- What it does: right armrest of a child's folding deck chair, borne by a post in front and a leg behind, on both of which it turns.
- Datum: front pivot axis, x rearward. The rear pivot is at x = 220.
- At each pivot an M6 screw enters the inner edge horizontally and reaches 30.4 mm deep. Its last 18 mm are threaded; the rest is plain shank.
- A washer 18 mm across lies between the edge and each support.
- Load: 400 N pressed down at the middle of the length and width.
- Bare forearms rest on it in full sun, so no metal may show on top.
- At least 300 mm long and at most 70 mm wide.
- It stands in the rain in summer.
- Yearly need: 2,000.

Wood stays touchable in the sun but holds a machine thread badly, so each screw pulls into a steel barrel nut. The nut drops into a 10.2 mm hole bored 16 mm deep from the underside, which leaves 4 mm of wood above it and a clean top. The hole's centre is 25 mm from the inner edge, within the threaded part of the screw. The screw holes are 6.2 mm across and 35 mm deep, centred in the thickness. The blind holes below make the piece right-handed.

The slat is pine, 48 × 20 mm and 333 mm long. With 400 N midway between the pivots the moment is 22 N·m, and the stress about 7 MPa. Its top and bottom edges are rounded to 3 mm for the forearm, and the ends are slightly convex. The outline and nut holes are routed; the screw holes are drilled in a jig.

The model, in CadQuery:

```python
"""Right armrest. Its top lies on z = 0, its inner edge toward +y."""

from math import sqrt

import cadquery as cq

WIDTH, ARM_THICK = 48, 20
ARM_EDGE_R = 3
END_R = 120  # convex ends
ARM_SPAN = (-82, 251)
ARM_SCREWS = 220  # between the two
BOLT_HOLE = 6.2
SCREW_HOLE_DEPTH = 35
BARREL_L = 12
BARREL_HOLE, BARREL_INSET = 10.2, 25  # in the armrest's underside, from its inner edge
BARREL_Y, BARREL_DEPTH = WIDTH / 2 - BARREL_INSET, (ARM_THICK + BARREL_L) / 2
CROWN = END_R - sqrt(END_R**2 - (WIDTH / 2) ** 2)


def outline(span):
    """A slat's face: along x, with convex ends."""
    start, end = span[0] + CROWN, span[1] - CROWN
    return (
        cq.Workplane("XY")
        .moveTo(start, -WIDTH / 2)
        .lineTo(end, -WIDTH / 2)
        .threePointArc((span[1], 0), (end, WIDTH / 2))
        .lineTo(start, WIDTH / 2)
        .threePointArc((span[0], 0), (start, -WIDTH / 2))
        .close()
    )


arm = outline(ARM_SPAN).extrude(ARM_THICK).faces("|Z").edges().fillet(ARM_EDGE_R)

barrel_holes = (
    cq.Workplane("XY", origin=(0, 0, ARM_THICK))
    .pushPoints([(x, BARREL_Y) for x in (0, ARM_SCREWS)])
    .circle(BARREL_HOLE / 2)
    .extrude(-BARREL_DEPTH)
)
bolt_holes = (
    cq.Workplane("XZ", origin=(0, WIDTH / 2, 0))
    .pushPoints([(x, ARM_THICK / 2) for x in (0, ARM_SCREWS)])
    .circle(BOLT_HOLE / 2)
    .extrude(SCREW_HOLE_DEPTH)
)

result = arm.cut(barrel_holes).cut(bolt_holes)
```
